- Main half of a case, 86.4 x 40 x 196.9, for a mains power supply. Datum: x from the left side, y back from the outside of the sheet in front of the fan, z from the opposite broad face.
- Board: four clinch standoffs, 4.2 holes, sheet 1.0 or more, at x, y (19, 40.5), (80.4, 40.5), (80.4, 120), (43.2, 192.5).
- Fan 40 x 40 x 28, centre x 61.8, z 20; takes its right-hand screws, 32 apart.
- Handle: one of its two M3 screws, at x 81.4, z 20, seat y -5.5; up to 67 N forward on the whole handle.
- Latch inside the left wall: 2 mm rivets at y 55.5 and 66.5, z 32, heads flush; two teeth pass out at y 10-17.5, 7.6 apart.
- Countersunk M3 for cover and panel at y, z: left (11.5, 21.5), (130, 8); right (122, 8), (170, 8). One more for the panel in the broad face at x 36.8, y 10.5.
- Earth terminal, M3, on the left wall at y 31, z 12.
- Cover hooks on at left, y 78.5 and 179.
- Side earthing clips: slot pairs 8.4 apart, y 58.3, z 16.
- Broad face: three more such pairs at x 22.6, 43.2 and 63.8, y 58.3, in a recess 58.6 x 15, 0.3 deep; they stay empty in this supply.
- The panel also catches on a louvre in the broad face at x 23, y 10, beside its mains inlet.
- Key for the switch's slot: the right wall ends at y 177.5.
- 50,000 a year, dry indoors.

Everything hangs on this piece, so it is one folded U in 1.0 mm galvanised DX51D, the thinnest sheet the standoffs accept. At 50,000 a year a progressive die pays, and the strip can hold it by a tie in the fan's cut-out.

The fan is as high as the case, so the floor is cut away 41 x 30.8 over it. The right wall turns in at the front as two fan lugs and an 11 mm wide ear with a drawn, tapped collar for the handle. Its screw is 4.5 mm from the wall's middle: the handle's 67 N, shared evenly, gives 33.5 x 4.5 / 1.83 = 82 MPa, but a pull at its right end puts nearly all of it on this ear: 67 x 4.5 / 1.83 = 165 MPa, which soft sheet may not bear without bending, so I test it.

The rivet seats are pressed 1.2 mm inward, which sinks the heads. The tooth slots run from y 8.5 to 18, since the teeth swing forward as they retract. Two windows in the left edge leave 2.4 mm tabs for the cover. Lips at the rear screen the board's solder side. The rear standoff sits only 4.4 mm from the sheet's edge, where makers ask for about 6, so a stop in the press's nest bears on that edge while the standoff is clinched; left free, it bulges. The tongue between the lips is 12 mm wide, which keeps their reliefs 6.3 mm from the standoff's centre; at 9 mm they would come within 4.9, where the stop can't hold the sheet.

The model, in CadQuery:

```python
"""Base."""

import cadquery as cq

W, L, H = 86.4, 196.9, 40
T, R = 1.0, 1.0  # sheet, as thick as the clinch parts need; inside radius
BEND = T + R
RELIEF = 1.0
BASE_FRONT, KEY_Y = 6.5, 177.5
COLLAR_H, M3, PLAY = 1.1, 3, 0.3
SINK_D = 5.5
SINK_HOLE = 4.3
STANDOFFS = [(19, 40.5), (80.4, 40.5), (80.4, 120), (W / 2, 192.5)]  # a stop in the press's nest holds the edge behind the last
STANDOFF_D = 4.2
BASE_SCREW = (36.8, 10.5)
PANEL_SCREW = (11.5, 21.5)  # y, z in the left wall
LEFT_SCREWS, RIGHT_SCREWS = [(130, 8)], [(122, 8), (170, 8)]  # y, z; clear of a live card that stands on the board
CATCH, CATCH_L, CATCH_W, CATCH_H = (23, 10), 6, 3, 1.5  # louvre that holds the inlet's face
HOOKS_Y = (78.5, 179)
HOOK_WINDOW = 10
HOOK_W = 2.4
HOOK_Z = 36
HOOK_REACH = 3.2
REAR_LIP, REAR_TONGUE = 6.5, 12  # lips screen the board's solder side; the tongue keeps their reliefs 6 from the rear standoff
EARTH = (31, 12)
CLIP_Y = 58.3
CLIP_PITCH = 20.6
CLIP_SPAN = 8.4
SLOT_L, SLOT_W, SIDE_CLIP_Z = 15, 1.6, 16
RECESS = (58.6, 15, 0.3)
FAN_HOLES = 32
FAN_X = 61.8
FAN_Z = H / 2
FAN_CUT_W, FAN_CUT_Y, THROAT_R, LUG_R, LUG_HOLE = 41, 30.8, 20.3, 4.4, 4.6
EAR_Y = -5.5
EAR_W = 11
EAR_Z = (FAN_Z - EAR_W / 2, FAN_Z + EAR_W / 2)
HANDLE_X = 59.7
HANDLE_SPAN = 43.4
FOOT_D = 9.2
HANDLE_SCREWS = (HANDLE_X - HANDLE_SPAN / 2, HANDLE_X + HANDLE_SPAN / 2)
LATCH_Z = 32
LATCH_T = 0.8
LATCH_R = 1.2
TOOTH_Y = 10
TOOTH_L = 7.5
TOOTH_PITCH = 7.6
TOOTH_SLOT = (TOOTH_Y - 1.5, TOOTH_Y + TOOTH_L + 0.5)  # the teeth swing 0.5 forward as they go in
RIVETS_Y = (55.5, 66.5)
RIVET_HOLE = 2.1
DIMPLE_D = 4.5
DIMPLE_H = 1.2


def rounded(width, height, r):
    """A rectangle with rounded corners."""
    return cq.Sketch().rect(width, height).vertices().fillet(r)


def span(plane, u0, u1, v0, v1, depth, r=0):
    """A block on the workplane, between its limits."""
    centre = plane.pushPoints([((u0 + u1) / 2, (v0 + v1) / 2)])
    if r:
        return centre.placeSketch(rounded(u1 - u0, v1 - v0, r)).extrude(depth)
    return centre.rect(u1 - u0, v1 - v0).extrude(depth)


def strap(plane, start, end, *corners, t=T, r=R):
    """A strip with square bends, drawn on the plane by the corners of its middle line, between two
    offsets from it; r is the inside radius."""
    points = [cq.Vector(*corner) for corner in corners]
    ways = [(b - a).normalized() for a, b in zip(points, points[1:])]
    lead = r + t / 2
    sides = []
    for half in (t / 2, -t / 2):
        shifts = [cq.Vector(-way.y, way.x) * half for way in ways]
        side = [points[0] + shifts[0]]
        for i, knee in enumerate(points[1:-1]):
            side.append(knee - ways[i] * lead + shifts[i])
            side.append(knee + ways[i + 1] * lead + shifts[i + 1])
        side.append(points[-1] + shifts[-1])
        sides.append(side)
    left, right = sides

    section = cq.Workplane(plane).workplane(offset=start).moveTo(right[0].x, right[0].y)
    for side in (left, right[::-1]):
        section = section.lineTo(side[0].x, side[0].y)
        for i in range(1, len(side) - 1, 2):
            section = section.lineTo(side[i].x, side[i].y).tangentArcPoint(side[i + 1], relative=False)
        section = section.lineTo(side[-1].x, side[-1].y)
    return section.close().extrude(end - start)


def emboss(body, form, inward):
    """Presses the form, on the sheet's outside, inward."""
    return body.union(form.translate(cq.Vector(*inward) * T)).cut(form)


wall = W - T / 2
floor = cq.Workplane("XY")
side = cq.Workplane("YZ")

base = strap("XZ", -L, -BEND, (T / 2, T), (T / 2, H - T / 2), (wall, H - T / 2), (wall, T))

# front edge, fan cut-out, keying notch and the rear lips' reliefs
lips = ((BEND, (W - REAR_TONGUE) / 2), ((W + REAR_TONGUE) / 2, W - BEND + PLAY))
base = (
    base.cut(span(floor, -1, FAN_X, 0, BASE_FRONT, H))
    .cut(span(floor, FAN_X - FAN_CUT_W / 2, FAN_X + FAN_CUT_W / 2, 0, FAN_CUT_Y, H, 0.4))
    .cut(span(floor, W - BEND, W + 1, KEY_Y, L + 1, H))
)
for x0, x1 in lips:
    base = base.cut(span(floor, x0, x1, L - BEND - T / 2, L + 1, H))
for x0, x1 in lips:
    base = base.union(
        strap("YZ", x0 + RELIEF, x1 - RELIEF, (L - BEND - 1, H - T / 2), (L - T / 2, H - T / 2), (L - T / 2, H - REAR_LIP))
    )

# The right wall turns in as two fan lugs and the handle's ear.
front = cq.Workplane("XZ", origin=(0, T, 0))
lug_x, lug_z = FAN_X + FAN_HOLES / 2, FAN_Z - FAN_HOLES / 2
lug = (
    front.moveTo(lug_x - LUG_R, lug_z)
    .threePointArc((lug_x, lug_z + LUG_R), (lug_x + LUG_R, lug_z))
    .lineTo(lug_x + LUG_R, 0)
    .lineTo(lug_x - LUG_R, 0)
    .close()
    .extrude(T)
    .edges("|Y and <Z")
    .fillet(1.2)
)
seat = (
    span(front, lug_x, W - BEND, T + BEND, EAR_Z[0] - RELIEF, T)
    .cut(front.moveTo(FAN_X, FAN_Z).circle(THROAT_R).extrude(T))
    .union(lug)
    .cut(front.moveTo(lug_x, lug_z).circle(LUG_HOLE / 2).extrude(T))
    .union(strap("XY", T + BEND, EAR_Z[0] - RELIEF, (wall, BEND + 1), (wall, T / 2), (W - BEND - 1, T / 2)))
)
base = base.union(seat).union(seat.mirror("XY", (0, 0, FAN_Z)))

ear_x = HANDLE_SCREWS[1]
ear_end = (
    span(cq.Workplane("XZ", origin=(0, EAR_Y + T, 0)), ear_x - FOOT_D / 2, ear_x, *EAR_Z, T)
    .edges("|Y and <X")
    .fillet(4)
)
base = base.union(
    strap("XY", *EAR_Z, (wall, BEND + 1), (wall, EAR_Y + T / 2), (ear_x, EAR_Y + T / 2))
).union(ear_end)

# Drawn collar, tapped M3
collar = cq.Workplane("XZ", origin=(ear_x, EAR_Y + T, FAN_Z))
base = base.union(collar.circle((M3 + T) / 2).extrude(-COLLAR_H))
base = base.cut(collar.circle(M3 / 2).extrude(T + COLLAR_H, both=True))

# Windows in the left edge, each with a tab that the cover hooks over
for y in HOOKS_Y:
    base = base.cut(
        span(side, y - HOOK_WINDOW / 2, y + HOOK_WINDOW / 2, HOOK_Z - BEND - T, H + 1, BEND + T / 2, 0.4)
    ).union(
        strap(
            "XZ", -y - HOOK_W / 2, -y + HOOK_W / 2,
            (T / 2, HOOK_Z - 2 * BEND), (T / 2, HOOK_Z - T / 2), (HOOK_REACH, HOOK_Z - T / 2),
        )
    )

# Floor: recess, clip slots, standoff seats and the catch
recess = (
    cq.Workplane(cq.Plane((W / 2, CLIP_Y, H), (1, 0, 0), (0, 0, -1)))
    .placeSketch(rounded(RECESS[0] + 2 * RECESS[2], RECESS[1] + 2 * RECESS[2], 1))
    .extrude(RECESS[2], taper=45)
)
base = emboss(base, recess, (0, 0, -1))
base = base.cut(
    cq.Workplane("XY", origin=(W / 2, CLIP_Y, H))
    .rarray(CLIP_PITCH, CLIP_SPAN, 3, 2)
    .placeSketch(rounded(SLOT_L, SLOT_W, 0.4))
    .extrude(-2 * T)
)
base = base.cut(
    cq.Workplane("XY", origin=(0, 0, H)).pushPoints(STANDOFFS).circle(STANDOFF_D / 2).extrude(-2 * T)
)
catch = cq.Workplane(cq.Plane((*CATCH, H), (1, 0, 0), (0, 1, 0))).wedge(
    CATCH_L, CATCH_H, CATCH_W, CATCH_H, CATCH_W, CATCH_L - CATCH_H, CATCH_W, centered=(True, False, True)
)
base = emboss(base, catch, (0, 0, -1))

# Walls: clip slots, latch slots, rivet dimples and screw holes
base = base.cut(
    cq.Workplane("YZ", origin=(0, CLIP_Y, SIDE_CLIP_Z))
    .rarray(CLIP_SPAN, 1, 2, 1)
    .placeSketch(rounded(SLOT_W, SLOT_L, 0.4))
    .extrude(W)
)
rivets = [(y, LATCH_Z) for y in RIVETS_Y]
dimples = side.pushPoints(rivets).circle(DIMPLE_D / 2 + DIMPLE_H).extrude(DIMPLE_H, taper=45)
base = emboss(base, dimples, (1, 0, 0))
base = (
    base.cut(
        cq.Workplane("YZ", origin=(0, sum(TOOTH_SLOT) / 2, LATCH_Z))
        .rarray(1, TOOTH_PITCH - LATCH_R + PLAY, 1, 2)
        .placeSketch(rounded(TOOTH_SLOT[1] - TOOTH_SLOT[0], LATCH_T + LATCH_R + 3 * PLAY, 0.4))
        .extrude(T + DIMPLE_H)
    )
    .cut(side.pushPoints(rivets).circle(RIVET_HOLE / 2).extrude(T + DIMPLE_H))
    .cut(side.pushPoints([EARTH]).circle(M3 / 2).extrude(T + DIMPLE_H))
)

for plane, places in (
    (cq.Workplane("XY", origin=(0, 0, H)), [BASE_SCREW]),
    (cq.Workplane("ZY"), [(z, y) for y, z in [PANEL_SCREW] + LEFT_SCREWS]),
    (cq.Workplane("YZ", origin=(W, 0, 0)), RIGHT_SCREWS),
):
    base = base.copyWorkplane(plane).pushPoints(places).cskHole(SINK_HOLE, SINK_D, 90, depth=T)

result = base
```
